The press-wheel frame hangs from a rod, and this piece joins the two. The frame's rear bar is a 12 mm round steel rod lying across the machine. The hanger rod is 8 mm thick, and its lower end turns through a right angle into a short leg parallel to the bar, 16 mm above it from axis to axis.

Along that leg, measured from the upright rod's axis, the bend takes the first 8 mm and a lock nut begins at 13.5 mm. The frame rises and falls by 10 degrees, so the leg must turn freely.

A spring on the rod pushes down with up to 60 N. On bumps the hanging frame pulls with up to 120 N. Soil and water get everywhere. Quantity: 500 a year, one per machine.

The forces are tiny. Beside the eye 7.7 x 4 mm of steel remains, and 120 N makes 4 MPa there. Handling and welding decide the size, so mild steel plate, laser cut, does the job.

The plate is 4 mm thick, which fits between the rod's bend and the nut with play to turn. It is 16 mm wide with a rounded top. An 8.3 mm eye lets the 8 mm leg swing.

The lower edge has a shallow saddle cut to the bar's 12 mm diameter. It sets the lug on the bar at the right height without a jig for that direction, and gives the weld a close joint on both sides. Between eye and saddle 5.9 mm of plate remains.

The model, in build123d:

```python
"""Hanger lug."""

import math
from build123d import *

PRESS_REAR = -580
PRESS_BAR_Z = 330
PRESS_D = 12
CHEEK_T = 4


def route(points, radii, closed=False):
    """Straights and bends through points; radii is one bend radius, or one for each point."""
    points = [Vector(p) for p in points]
    radii = radii if isinstance(radii, (list, tuple)) else [radii] * len(points)
    corners = []
    for k, (p, r) in enumerate(zip(points, radii)):
        if not r or not closed and k in (0, len(points) - 1):
            corners.append([p])
            continue
        a, b = (points[k - 1] - p).normalized(), (points[(k + 1) % len(points)] - p).normalized()
        half = math.radians(a.get_angle(b)) / 2
        corners.append([p + a * (r / math.tan(half)), p + (a + b).normalized() * (r / math.sin(half) - r), p + b * (r / math.tan(half))])
    edges = []
    for k, corner in enumerate(corners):
        edges += [Edge.make_three_point_arc(*corner)] if len(corner) == 3 else []
        after = corners[(k + 1) % len(corners)][0]
        if (closed or k + 1 < len(corners)) and (after - corner[-1]).length > 1e-6:
            edges.append(Edge.make_line(corner[-1], after))
    return edges


def outline(*corners):
    """The face inside corners (x, y) or (x, y, radius)."""
    return Face(Wire(route([c[:2] for c in corners], [c[2] if len(c) > 2 else 0 for c in corners], closed=True)))


def disc(d, at=(0, 0)):
    return Face(Wire.make_circle(d / 2, Plane((*at, 0))))


ADD = Mode.ADD
CUT = Mode.SUBTRACT


def pad(faces, z0, z1, mode=ADD, on=Plane.XY, draft=0):
    for face in faces if isinstance(faces, list) else [faces]:
        face = face if (face.normal_at().Z > 0) == (z1 > z0) else -face
        extrude(on.offset(z0) * face, amount=abs(z1 - z0), taper=draft, mode=mode)


def holes(d, places, z0=-1, z1=30, on=Plane.XY):
    pad([disc(d, p) for p in places], z0, z1, CUT, on)


HANGER_EYE = (PRESS_REAR, PRESS_BAR_Z + 16)


def flat(face, t, *bores):
    """A flat piece; each of bores is (diameter, places), or a face that is cut out."""
    with BuildPart() as part:
        pad(face, 0, t)
        for bore in bores:
            holes(*bore) if isinstance(bore, tuple) else pad(bore, 0, t, CUT)
    return part.part


low = PRESS_BAR_Z - HANGER_EYE[1]

result = flat(outline((-8, low + 3), (8, low + 3), (8, 8, 7.9), (-8, 8, 7.9)), CHEEK_T, (8.3, [(0, 0)]), (PRESS_D, [(0, low)]))
```
